- Seals the removable bottom cover of an outdoor switchgear box against rain and dust (IP54), from −40 to +40 °C.
- Datum: middle of the opening. The box's flat rim is 16 mm wide; its outer edges lie at x ±446 and y ±107.
- The cover is a flat plate, held 2 mm from the rim by a spacer ring round each screw. The rings are 9 mm outside and 2 mm high.
- Ring positions: x 0, ±140, ±280 and ±420 at y ±99, and (±438, 0); 16 in all.
- The cover is fitted from below, overhead. The rings must not drop out while it is lifted into place.
- 600 a year.

A 2 mm gap between painted sheet-metal faces calls for something soft, so the gasket is closed-cell EPDM foam. It is 3 mm thick when free, and the rings stop it at 2 mm. It is always squeezed by a third, however hard the screws are tightened.

It is cut from sheet as one frame, without corner joints that could leak. The outside is 890 × 212 mm, 1 mm inside the rim's edge all round. The opening is 860 × 182 mm, level with the rim's inner edge, which leaves a strip 15 mm wide.

The ring holes are 8.7 mm, so the foam grips the 9 mm rings and carries them up with the cover. Beside each hole, 3.6 mm of foam remains on the inside and 2.6 mm on the outside.

CAD program (build123d, mm):

```python
"""Cover gasket."""

from build123d import *

FOAM_T = 3
GASKET_STOPS, FOAM_GRIP = {4: (4.3, 7), 6: (6.4, 9)}, 0.3  # the rings that stop their covers, and stick in the foam
BOX_L = 900
WALL = 3
SKIRT_W = 220
END_T = 4
INNER_X = BOX_L / 2 - END_T
SKIRT_Y = SKIRT_W / 2 - WALL
RIM_W = 16
RIM_SCREWS = [140 * k for k in range(-3, 4)]
COVER_SCREWS = [(x, s * (SKIRT_Y - RIM_W / 2)) for s in (-1, 1) for x in RIM_SCREWS] + [(s * (INNER_X - RIM_W / 2), 0) for s in (-1, 1)]


def drill(places, diameter, depth=None, plane=Plane.XY):
    """Holes square to a plane, through the piece or as deep as that to either side."""
    with Locations(*[plane.location * Pos(*place) for place in places]):
        Cylinder(diameter / 2, 2 * (depth or BOX_L), mode=Mode.SUBTRACT)


with BuildPart() as gasket:
    with BuildSketch():
        RectangleRounded(2 * INNER_X - 2, 2 * SKIRT_Y - 2, 5)
        RectangleRounded(2 * (INNER_X - RIM_W), 2 * (SKIRT_Y - RIM_W), 5, mode=Mode.SUBTRACT)
    extrude(amount=FOAM_T)
    drill(COVER_SCREWS, GASKET_STOPS[6][1] - FOAM_GRIP)

result = gasket.part
```
